Background: a turning unit hangs under a robot's gripper beam. This post joins the unit's flange to a plate inside the beam.
1. The two plates are parallel, 170 mm apart between their facing sides: 15 mm thick above, 20 mm below. Each has a 36 mm bore on the common axis, and the post is fixed to both.
2. The two runs of a drive belt pass either side of the post, 72 mm apart inside, and must not touch it.
3. It carries 800 N hanging. If the robot runs into its end buffers, it takes a bending moment of 500 N m at the upper plate.
4. The plates must be square to the post and at the right distance before they are fixed.
5. 30 a year.

Everything is round and on one axis, so it is a turned bar of S235, which also welds well. The belt sets the upper limit. At 44 mm diameter the post keeps 14 mm from each run.

Shoulders 170 mm apart set the distance and keep the plates square. Beyond each is a spigot of 35.6 mm, 6 mm long with a 1 mm chamfer. It drops into the 36 mm bore and centres the plate for welding. Being shorter than either plate is thick, it does not stand out on the far side.

Bending governs. 500 N m gives 60 MPa in the shank. The spigot only centres: 6 mm deep and with 0.4 mm of play, it would tip out of its bore. The weld round the shoulder has to take it all, so each end needs a fillet all round with a throat of at least 4 mm. Its section modulus is π / 4 x 44² x 4 = 6,080 mm³, which gives 500,000 / 6,080 = 82 MPa, about a third of the steel's yield. The fillet's leg of 6 mm still leaves 8 mm to each run of the belt. The 800 N of weight adds less than 2 MPa in shank or weld.

The part in OpenSCAD (millimetres):

```openscad
// Swivel post.

$fn = 96;

RAM_LOW = 1528;
RAM_FLANGE_T = 15;
GRIP_ROOF = 10;
GRIP_TOP = RAM_LOW - RAM_FLANGE_T;
ROOF_Z = GRIP_TOP - GRIP_ROOF;
NUT_PLATE_T = 15;
KING_D = 44;
KING_SPIGOT = 36;
KING_FLANGE_T = 20;
SWIVEL_Z = 1263;
SWIVEL_BOX = [340, 146, 35];
SWIVEL_TOP = SWIVEL_Z + SWIVEL_BOX[2];

KING_L = ROOF_Z - NUT_PLATE_T - SWIVEL_TOP - KING_FLANGE_T;
KING_END = [
    [KING_SPIGOT / 2 - 1.2, -6],
    [KING_SPIGOT / 2 - 0.2, -5],
    [KING_SPIGOT / 2 - 0.2, 0],
    [KING_D / 2, 0]
];
SWIVEL_POST = concat(
    KING_END,
    [for (i = [len(KING_END) - 1 : -1 : 0]) [KING_END[i][0], KING_L - KING_END[i][1]]]
);

// A round piece from its half section (radius, z).
module solid_round(profile) {
    rotate_extrude()
        polygon(concat(
            [[0, profile[0][1]]],
            profile,
            [[0, profile[len(profile) - 1][1]]]
        ));
}

solid_round(SWIVEL_POST);
```
